This is the housing of a pneumatic quarter-turn valve actuator, 10,000 a year, for damp rooms and 10 bar. Two opposed pistons, sealed for a 41 mm bore, run along Y; their outer faces end 43 mm from a vertical shaft at the origin. From its foot at z = -27.5 up, the shaft needs seats of 26 mm from -25, 20 mm to 20.7 and 17 mm to 23.5 for a flanged bush, 14.5 mm to 27.5 for a seal, and 21 mm above that for a thrust washer. Below bolts an ISO 5211 F04 valve (M5 on 42 mm, 30 mm spigot); on top a bracket with M5 at 25 x 50 mm. The +X side takes a NAMUR valve: G1/8 ports at y = ±12, z = 0, and M5 at (y, z) = (-12, 16), (12, -16) and (0, ±16). Port +12 feeds the middle, port -12 both ends. Each 56 mm square end cap has four M4 on a 63 mm circle centred at x = 2, and seals on a 50.5 mm circle.

Everything that runs the full length can be one extruded section: outline, bore and a 3 mm air gallery beside it. I use 6063-T6, saw it with some stock, machine it to 84 mm, hone the bore and anodise it.

Pressure hardly loads the walls. At the 5.5 mm back wall it gives 1 MPa x 20.5 / 5.5 = 3.7 MPa. Threads decide the height instead: at 56 mm the top wall is 7.5 mm, and the bracket's M5 holes still leave 2.2 mm to the bore.

Port -12 meets a 3 mm hole drilled from the near end, which feeds that cap; the gallery carries the air to the other. Both passages keep 3 mm from the bore and lie inside the caps' seal circle, so no plugs are needed. Port +12 opens straight into the bore.

The shaft seats are bored in line. Both thrust faces are cut from the flange face, so the shaft's end play doesn't depend on the extrusion's tolerance. Each moving seal enters over a 30 degree lead-in.

The model, in FreeCAD:

```python
"""Body."""

import math

import FreeCAD as App
import Part
from FreeCAD import Vector

M4 = (4, 0.7, 3.3, 12, 14, 4.4)
M5 = (5, 0.8, 4.2, 10, 11.5, 5.5)
M5_FLANGE, M5_TOP = (*M5[:3], 8, 9.25, M5[5]), (*M5[:3], 6.5, 7.75, M5[5])  # over the bore, to which they leave a wall of 2.2
G18 = (9.73, 0.907, 8.8, 10, 11.5, 10.2)  # ISO 228 G1/8, 8.5 of full thread
DRILL_POINT = 140
LENGTH, SIDE, CORNER, CORNER_ROUND, EDGE_BREAK = 84, 56, 6.5, 1.5, 0.3
END, TOP = LENGTH / 2, SIDE / 2
OFFSET = 2  # outline and caps lie toward the pad, so that each cap seals round both bore and gallery
PAD_X, PAD_HEIGHT, PAD_LENGTH, PAD_STEP, PAD_ROUND = 35.5, 46, 77, 5.5, 4
PORT_PITCH, PAD_ROWS = 24, 32  # NAMUR VDI/VDE 3845; port A (opens) at +Y, port B (closes) at -Y
PAD_HOLES = [(-PORT_PITCH / 2, PAD_ROWS / 2), (0, PAD_ROWS / 2), (0, -PAD_ROWS / 2), (PORT_PITCH / 2, -PAD_ROWS / 2)]
TOP_HOLES = (25, 50)  # VDI/VDE 3845, smallest bracket
SCREW_CIRCLE = 63
FLANGE_CIRCLE, CENTRING_D, CENTRING_H = 42, 30.1, 3  # ISO 5211 F04, with the recess for a spigot of 30
BORE, LEAD, LEAD_ANGLE = 41, 1, 30  # each ring enters by a lead-in that is wider than itself
AIR_D, GALLERY_AT, FEED_AT = 3, (23.3, 9), (24.8, 3)
FEED_DEPTH, PORT_A_DEPTH = END - PORT_PITCH / 2, PAD_X - BORE / 2 + 1
LOWER_SEAT, SPOT_D, UPPER_SEAT, SEAL_SEAT, WASHER_SEAT = 26, 20, 17, 14.5, 21
SPOT_Z, UPPER_SEAT_Z, WASHER_Z = 20.7, 23.5, TOP - 0.5  # all cut from the flange face, so that the end play holds


def slope(angle):
    return math.tan(math.radians(angle))


def square(circle):
    """Four places at 45 degrees on a hole circle."""
    a = circle / 2 * math.cos(math.radians(45))
    return [(a, a), (-a, a), (-a, -a), (a, -a)]


def rounded_outline(corners):
    """A face in the XZ plane through corners (x, z, radius)."""
    points = [Vector(x, 0, z) for x, z, _ in corners]
    arcs = []
    for i, (_, _, radius) in enumerate(corners):
        corner = points[i]
        before = (points[i - 1] - corner).normalize()
        after = (points[(i + 1) % len(points)] - corner).normalize()
        half = before.getAngle(after) / 2
        setback = radius / math.tan(half)
        middle = corner + (before + after).normalize() * (radius / math.sin(half) - radius)
        arcs.append((corner + before * setback, middle, corner + after * setback))
    edges = []
    for i, (start, middle, end) in enumerate(arcs):
        edges.append(Part.LineSegment(arcs[i - 1][2], start).toShape())
        edges.append(Part.Arc(start, middle, end).toShape())
    return Part.Face(Part.Wire(edges))


def turned(corners):
    """A round solid about Z from its half section (r, z)."""
    points = [Vector(r, 0, z) for r, z in corners]
    face = Part.Face(Part.makePolygon(points + points[:1]))
    return face.revolve(Vector(0, 0, 0), Vector(0, 0, 1), 360)


def drilled(d, depth, point=DRILL_POINT):
    """The room of a drilled hole, from z = 0 downward."""
    return turned([(0, 0), (0, -depth - d / 2 * slope(90 - point / 2)), (d / 2, -depth), (d / 2, 0)])


def tapped(thread, point=DRILL_POINT):
    """The room of a countersunk, tapped blind hole, from z = 0 downward."""
    d, _, core, depth, drill_depth, sink = thread
    sink_depth = (sink - d) / 2
    return drilled(core, drill_depth, point).fuse([
        Part.makeCylinder(d / 2, depth, Vector(0, 0, -depth)),
        Part.makeCone(d / 2, sink / 2, sink_depth, Vector(0, 0, -sink_depth))])


def placed(shape, position, up):
    """A copy with its origin at position and its Z axis along up."""
    return shape.transformed(App.Placement(position, App.Rotation(Vector(0, 0, 1), up)).toMatrix())


HALF_SECTION = [(PAD_X, PAD_HEIGHT / 2, 0.5), (OFFSET + SIDE - CORNER - PAD_HEIGHT / 2, PAD_HEIGHT / 2, 2),
                (OFFSET + TOP - CORNER, TOP, CORNER_ROUND), (OFFSET - TOP + CORNER, TOP, CORNER_ROUND), (OFFSET - TOP, TOP - CORNER, CORNER_ROUND)]
SECTION = HALF_SECTION + [(x, -z, r) for x, z, r in reversed(HALF_SECTION)]

lead = LEAD * slope(LEAD_ANGLE)
body = rounded_outline(SECTION).translated(Vector(0, -END, 0)).extrude(Vector(0, LENGTH, 0))
body = body.cut([
    Part.makeCylinder(BORE / 2, LENGTH, Vector(0, -END, 0), Vector(0, 1, 0)),
    Part.makeCylinder(AIR_D / 2, LENGTH, Vector(GALLERY_AT[0], -END, GALLERY_AT[1]), Vector(0, 1, 0))])

# The pad is cut back and rounded over at both ends
pad_depth = PAD_STEP + PAD_ROUND
pad = Part.makeBox(pad_depth, PAD_LENGTH, SIDE, Vector(PAD_X - pad_depth, -PAD_LENGTH / 2, -TOP))
pad = pad.makeFillet(PAD_ROUND, [e for e in pad.Edges
                                 if abs(e.CenterOfMass.x - PAD_X) < 0.01 and abs(e.CenterOfMass.z) < 0.01])
room = Part.makeBox(2 * PAD_STEP, LENGTH, SIDE, Vector(PAD_X - PAD_STEP, -END, -TOP))
body = body.cut(room.cut(pad))

# Ends: broken edge, lead-in for the piston's ring, threads for the cap screws
for way in (-1, 1):
    end_face = max(body.Faces, key=lambda f: way * f.CenterOfMass.y)
    body = body.makeChamfer(EDGE_BREAK, end_face.OuterWire.Edges)
    out = Vector(0, way, 0)
    lead_in = Part.makeCone(BORE / 2, BORE / 2 + lead, LEAD, Vector(0, way * (END - LEAD), 0), out)
    screws = [placed(tapped(M4), Vector(OFFSET + x, way * END, z), out) for x, z in square(SCREW_CIRCLE)]
    body = body.cut([lead_in] + screws)

# Air pad
out = Vector(1, 0, 0)
body = body.cut([placed(tapped(M5), Vector(PAD_X, y, z), out) for y, z in PAD_HOLES])
body = body.cut([placed(tapped(G18, point=180), Vector(PAD_X, y, 0), out) for y in (-PORT_PITCH / 2, PORT_PITCH / 2)])
body = body.cut(placed(drilled(AIR_D, PORT_A_DEPTH), Vector(PAD_X, PORT_PITCH / 2, 0), out))
body = body.cut(placed(drilled(AIR_D, FEED_DEPTH), Vector(FEED_AT[0], -END, FEED_AT[1]), Vector(0, -1, 0)))

# Bracket holes on top, valve flange below
body = body.cut([tapped(M5_TOP).translated(Vector(i * TOP_HOLES[0] / 2, j * TOP_HOLES[1] / 2, TOP))
                 for i in (-1, 1) for j in (-1, 1)])
body = body.cut([placed(tapped(M5_FLANGE), Vector(x, y, -TOP), Vector(0, 0, -1)) for x, y in square(FLANGE_CIRCLE)])

# In line: centring recess, shaft seats with a lead-in for each ring, seat of the thrust bearing
floor = CENTRING_H - TOP
body = body.cut(turned([
    (0, -TOP), (CENTRING_D / 2, -TOP), (CENTRING_D / 2, floor), (LOWER_SEAT / 2 + lead, floor), (LOWER_SEAT / 2, floor + LEAD),
    (LOWER_SEAT / 2, 0), (SPOT_D / 2, 0), (SPOT_D / 2, SPOT_Z), (UPPER_SEAT / 2, SPOT_Z), (UPPER_SEAT / 2, UPPER_SEAT_Z),
    (SEAL_SEAT / 2 + lead, UPPER_SEAT_Z), (SEAL_SEAT / 2, UPPER_SEAT_Z + LEAD), (SEAL_SEAT / 2, WASHER_Z),
    (WASHER_SEAT / 2, WASHER_Z), (WASHER_SEAT / 2, TOP), (0, TOP)]))

result = body
Part.show(result)
```
